On our coil vehicle a small car runs crosswise inside two channels that open toward each other. This note is about the upright wall of a channel.

Heights count from the lower flange's top. A 15 mm running strip lies on it, and wheels of 200 mm run on the strip. They must never touch the upper flange; separate rollers under that flange catch the car after 1 mm of lift. Both flanges are 1,900 mm long and 135 mm wide. Measured from their inner edge, strip and rollers take up the first 75 mm. The upper flange is 40 mm thick, and a roller pushes it up 32 mm from the inner edge, with as much as 111 kN near the middle of its length and less elsewhere. Brackets for the vehicle's own wheels are welded to the wall's outer face. 24 a year.

Height comes first: 15 for the strip, 200 for the wheel and 8 mm of air make 223 mm. Eight is ample when the rollers catch the car after one.

The thickness follows from the roller. With the wall's middle 100 mm from the flanges' inner edge, 111 kN acts on a lever of 68 mm: 7.5 kN m. Spread at 45 degrees through the flange, that reaches about 2 × 68 + 40 = 176 mm of wall. At 40 mm thick the bending stress is 6 × 7.5 × 10⁶ / (176 × 40²) = 160 MPa, plus 16 in tension. A 25 mm wall would see over 400, above the yield of S355.

So it is a plain bar of S355, 1,900 × 223 × 40 mm, flame-cut. Both long edges are then milled, because they set the distance between the flanges. It has no holes: everything is welded on. The flanges reach 15 mm beyond its outer face, which gives the outside fillet welds a ledge.

The model, in CadQuery:

```python
"""Channel web: the channel's upright wall, drawn lying flat.

x runs along the channel, y is the height and z the thickness. y = 0 is at half height, so the lower flange's top is at y = -111.5.
"""

import cadquery as cq

CHANNEL_X = (-1015, 885)
CHANNEL_LENGTH = CHANNEL_X[1] - CHANNEL_X[0]
WEB_T = 40
STRIP_T = 15
CHILD_WHEEL_D, CHILD_WHEEL_PLAY = 200, 8  # the driven wheels never touch the top flange
WEB_HIGH = STRIP_T + CHILD_WHEEL_D + CHILD_WHEEL_PLAY
long = CHANNEL_LENGTH
wide = WEB_HIGH
thick = WEB_T

result = cq.Workplane("XY").box(long, wide, thick, centered=(True, True, False))
```
